In a small loudspeaker motor, this part leads a magnet's flux from its back round to the outside of the coil. Depths run rearward from its front rim.

- Magnet: a disc 19 mm across, glued in, from 3.04 to 9.04 mm deep. It carries about 0.3 mWb and must be centred.
- Pole plate on the magnet: 19.4 mm across, flush with the rim.
- Coil: 22 mm across, moving along the axis, with 0.25 mm of clearance outside it. Its tube ends 4.5 mm deep at rest and needs 4 mm of travel beyond that.
- The surrounding aluminium cup has a 27.7 mm bore; its floor can be set to suit. The part is glued in.
- Damp air must not rust it.
- 30,000 a year.

Flux decides the walls, so the material is low-carbon steel, C10C. Cold forging turns a slug into a cup without waste, and zinc plating protects it.

The bore is 22.5 mm, which gives the coil its 0.25 mm. The outside is 27.4 mm, to fit the cup with glue. That leaves a 2.45 mm wall of 192 mm²: 0.3 mWb / 192 mm² = 1.6 T, below the 2 T or so at which the steel saturates.

The floor is 3.4 mm thick and starts 8.54 mm deep, so the coil's tube has its 4 mm. A seat 0.5 mm deep and 19.1 mm wide centres the magnet without a gauge. Under it 2.9 mm of steel remains, which carries 1.7 T at the magnet's edge. Nothing is undercut, and the outer edges are broken. The bore's front edge stays square, so that the pole plate faces steel over its full 3.04 mm; it must be free of burrs, as the coil passes 0.25 mm away.

The model, in FreeCAD:

```python
"""Pot. Its axis is z, which runs rearward; the front rim is at z = 22, not at 0."""

import FreeCAD as App
import Part
from FreeCAD import Vector

POT_R = 13.7
POT_BORE_R = 11.25
POT_Z0 = 22
POT_FLOOR = 3.4
PLATE_T = 3.04
MAGNET_R, MAGNET_T, MAGNET_SEAT = 9.5, 6, 0.5  # the seat in the pot's floor centres it
MAGNET_Z = POT_Z0 + PLATE_T
POT_FLOOR_Z = MAGNET_Z + MAGNET_T - MAGNET_SEAT
POT_Z1 = POT_FLOOR_Z + POT_FLOOR


def pot_outline():
    seat = [(0, POT_FLOOR_Z + MAGNET_SEAT), (MAGNET_R + 0.05, POT_FLOOR_Z + MAGNET_SEAT), (MAGNET_R + 0.1, POT_FLOOR_Z)]
    return [*seat, (POT_BORE_R - 0.3, POT_FLOOR_Z), (POT_BORE_R, POT_FLOOR_Z - 0.3), (POT_BORE_R, POT_Z0), (POT_R - 0.3, POT_Z0), (POT_R, POT_Z0 + 0.3),
            (POT_R, POT_Z1 - 0.5), (POT_R - 0.5, POT_Z1), (0, POT_Z1)]


points = [Vector(r, 0, z) for r, z in pot_outline()]

profile = Part.Face(Part.makePolygon(points + points[:1]))
body = profile.revolve(Vector(0, 0, 0), Vector(0, 0, 1), 360)

result = body
Part.show(result)
```
